A measuring camera's housing is open on one side and needs a flat, watertight lid that can be taken off for service. All sizes are in mm, from one corner of the housing.

1. The lid follows the housing's edge: (0, 0), (420, 0), (420, 80), (380, 96), (320, 96), (300, 88), (135.5, 88), (12, 112), (0, 112). The two corners at y = 88 are rounded to R15. The housing's side at y = 0 is screwed against a flat pad, which sets the camera's tilt and also covers 0.5 of the lid's thickness.
2. M3 threads, 9 deep, at y = 3.5: x = 20, 80, 150, 210, 270, 340, 400. At y = 84.5: x = 150, 220, 290. Also at (3.5, 45), (416.5, 45), (380, 92.5), (12, 108.5) and (90, 93.3).
3. An O-ring of 2 mm cord lies inside the screws, in a groove 1.6 deep in the housing.
4. Cement dust and splashes outside; no reflections inside.
5. Ten a year.

The groove is in the housing, so the lid can be a plain flat sheet. Drawn down onto the rim, it squeezes the 2 mm cord to 1.6 mm, a fifth of its thickness.

The lid has to stay flat between screws that are up to 90 mm apart, so it is 3 mm thick. An M3 × 10 screw then reaches 7 mm into the 9 mm threads.

The material is 5052-H32 aluminium sheet, which takes a black anodised finish against reflections. Wet cement attacks aluminium, so splashes have to be wiped off.

The outline is cut by laser. The fifteen 3.4 mm holes are drilled instead: they leave less than 2 mm of metal to the edge, where a laser's heat could spoil hole and edge. They lie outside the O-ring, so they need no seals of their own.

Along the pad, the lid's edge is set back from the housing's seat, to y = 0.5. The holes leave the lid 0.2 mm of play each way, so a flush edge could stand proud there and tilt the camera. The set-back takes up this play and leaves 0.3 mm for errors in cutting and drilling. Beside the holes along this edge, 1.3 mm of metal remains.

The part in FreeCAD (millimetres):

```python
"""Camera lid."""

import math
import FreeCAD as App
import Part
from FreeCAD import Vector

CLEAR = {3: 3.4, 4: 4.5, 5: 5.5, 6: 6.6, 8: 9, 10: 11, 12: 13.5}  # ISO 273, medium
CAMERA_L, CAMERA_H, CAMERA_WAIST, CAMERA_HEEL, CAMERA_TAIL = 420, 112, 88, 96, 80
CAMERA_NOSE, CAMERA_BLEND, IMAGER_TILT = 12, 15, 11
CAMERA_STEPS = (300, 320, 380)  # where the heel begins, lies flat and ends
LID_T = 3
LID_BACK = 0.5  # from the housing's seat to the lid's edge, which so stays off the pad
RIM = 3.5  # from the edge to the lid's screws, which stand outside the seal
CAMERA_SLOPE_END = CAMERA_NOSE + (CAMERA_H - CAMERA_WAIST) / math.tan(math.radians(IMAGER_TILT))
CAMERA_OUTLINE = [(0, 0), (CAMERA_L, 0), (CAMERA_L, CAMERA_TAIL), (CAMERA_STEPS[2], CAMERA_HEEL), (CAMERA_STEPS[1], CAMERA_HEEL), (CAMERA_STEPS[0], CAMERA_WAIST), (CAMERA_SLOPE_END, CAMERA_WAIST), (CAMERA_NOSE, CAMERA_H), (0, CAMERA_H)]
IMAGER_SLOPE = math.tan(math.radians(IMAGER_TILT))
LID_HOLES = [(x, RIM) for x in (20, 80, 150, 210, 270, 340, 400)] + [(x, CAMERA_WAIST - RIM) for x in (150, 220, 290)] + [(RIM, 45), (CAMERA_L - RIM, 45), (CAMERA_STEPS[2], CAMERA_HEEL - RIM)]
LID_HOLES += [(x, CAMERA_H - (x - CAMERA_NOSE) * IMAGER_SLOPE - RIM) for x in (CAMERA_NOSE, 90)]


def camera_outline(thickness):
    points = [Vector(x, y, 0) for x, y in CAMERA_OUTLINE]
    plate = Part.Face(Part.makePolygon(points + points[:1])).extrude(Vector(0, 0, thickness))
    corners = [
        e for e in plate.Edges
        if abs(e.CenterOfMass.y - CAMERA_WAIST) < 0.01 and abs(e.CenterOfMass.z - thickness / 2) < 0.01
    ]
    return plate.makeFillet(CAMERA_BLEND, corners)


lid = camera_outline(LID_T)
lid = lid.cut(Part.makeBox(CAMERA_L + 2, 2 * LID_BACK, LID_T + 2, Vector(-1, -LID_BACK, -1)))
lid = lid.cut([Part.makeCylinder(CLEAR[3] / 2, LID_T + 2, Vector(x, y, -1)) for x, y in LID_HOLES])

result = lid
Part.show(result)
```
